- Spaces two ball bearings on a pump shaft and carries the motor's ring magnet between them.
- Origin: the front bearing's rear face. The rear bearing begins at 51.5.
- The shaft, of hardened stainless steel 420, is 7.995 mm to 47.5 and then 4.995 mm.
- The inner rings' shoulders are 10.6 mm across in front and 8.5 mm behind. Nothing may rub on the outer rings.
- The magnet has four poles, is 14.5 × 10 × 12 mm, and must be centred at 40.5. It is bonded on.
- A nut clamps everything with 2 kN.
- 72,000 rpm; warm, in fore-vacuum. The sleeve comes off at each bearing service.
- 1,500 a year.

Stainless 420 suits two needs at once: it is magnetic, so it carries flux behind the four-pole magnet, and it grows at the same rate as the shaft, so the clamping force holds when warm. The sleeve is turned, then ground on its seats and end faces.

The first 34.5 mm is 12 mm outside, and the step there places the magnet from 34.5 to 46.5. The magnet's seat is 9.98 mm, 0.01 mm a side for the bond. The thinnest section, 9.98 over 8 mm, has 28 mm² and bears the 2 kN at 72 MPa.

The 8 mm bore runs to 49, past the shaft's step. A 2.5 mm end with a 5.2 mm hole then bears on the rear ring. Chamfers of 0.8 mm bring the end faces down to 10.4 and 8.4 mm, so they touch only the inner rings.

CAD program (FreeCAD, mm):

```python
"""Shaft sleeve. Carries the magnet and spaces the bearings; its chamfered ends touch only the inner rings."""

import FreeCAD as App
import Part
from FreeCAD import Vector

SLIP = 0.02  # play of a pilot, taken off the male part
BASE_Z = 74
BASE_H = 56
FLOOR = 22
MOTOR_SEAT = 34.5
BEARING_W = 5
SPRING_FITTED = 7.5
BUSH_FLOOR_T = 1
SPRING_FLOOR = BEARING_W + SPRING_FITTED
BUSH_END = SPRING_FLOOR + BUSH_FLOOR_T
CARRIER_L = 40
CARRIER_LIP = 2
FRONT_BEARING_Z = BASE_Z + FLOOR - CARRIER_L + CARRIER_LIP
CAP_T = 6
CAP_FLOOR = 4
CAP_Z = BASE_Z + BASE_H - CAP_T
REAR_BEARING_Z = CAP_Z + CAP_FLOOR - BUSH_END
MAGNET_BORE = 10
MAGNET_L = 12
CORE_L = 10
CORE_Z = BASE_Z + MOTOR_SEAT - CORE_L
MAGNET_Z = CORE_Z - (MAGNET_L - CORE_L) / 2
FRONT_JOURNAL = 8
SLEEVE_D, SLEEVE_HOLE, SLEEVE_FLOOR_T, SLEEVE_CHAMFER = 12, 5.2, 2.5, 0.8
SLEEVE_Z = FRONT_BEARING_Z + BEARING_W
SLEEVE_L, MAGNET_SEAT = REAR_BEARING_Z - SLEEVE_Z, MAGNET_Z - SLEEVE_Z


def boss(d, z0, z1):
    """A cylinder on the z axis, between two heights."""
    return Part.makeCylinder(d / 2, z1 - z0, Vector(0, 0, z0))


def rims(piece, *places):
    """The circular edges at these (diameter, z)."""
    return [e for e in piece.Edges if isinstance(e.Curve, Part.Circle) for d, z in places
            if abs(2 * e.Curve.Radius - d) < 1e-3 and (e.Curve.Center - Vector(0, 0, z)).Length < 1e-3]


sleeve = boss(SLEEVE_D, 0, MAGNET_SEAT)
sleeve = sleeve.fuse(boss(MAGNET_BORE - SLIP, MAGNET_SEAT, SLEEVE_L))
sleeve = sleeve.cut(boss(FRONT_JOURNAL, 0, SLEEVE_L - SLEEVE_FLOOR_T))
sleeve = sleeve.cut(boss(SLEEVE_HOLE, 0, SLEEVE_L)).removeSplitter()
sleeve = sleeve.makeChamfer(SLEEVE_CHAMFER, rims(sleeve, (SLEEVE_D, 0), (MAGNET_BORE - SLIP, SLEEVE_L)))

result = sleeve
Part.show(result)
```
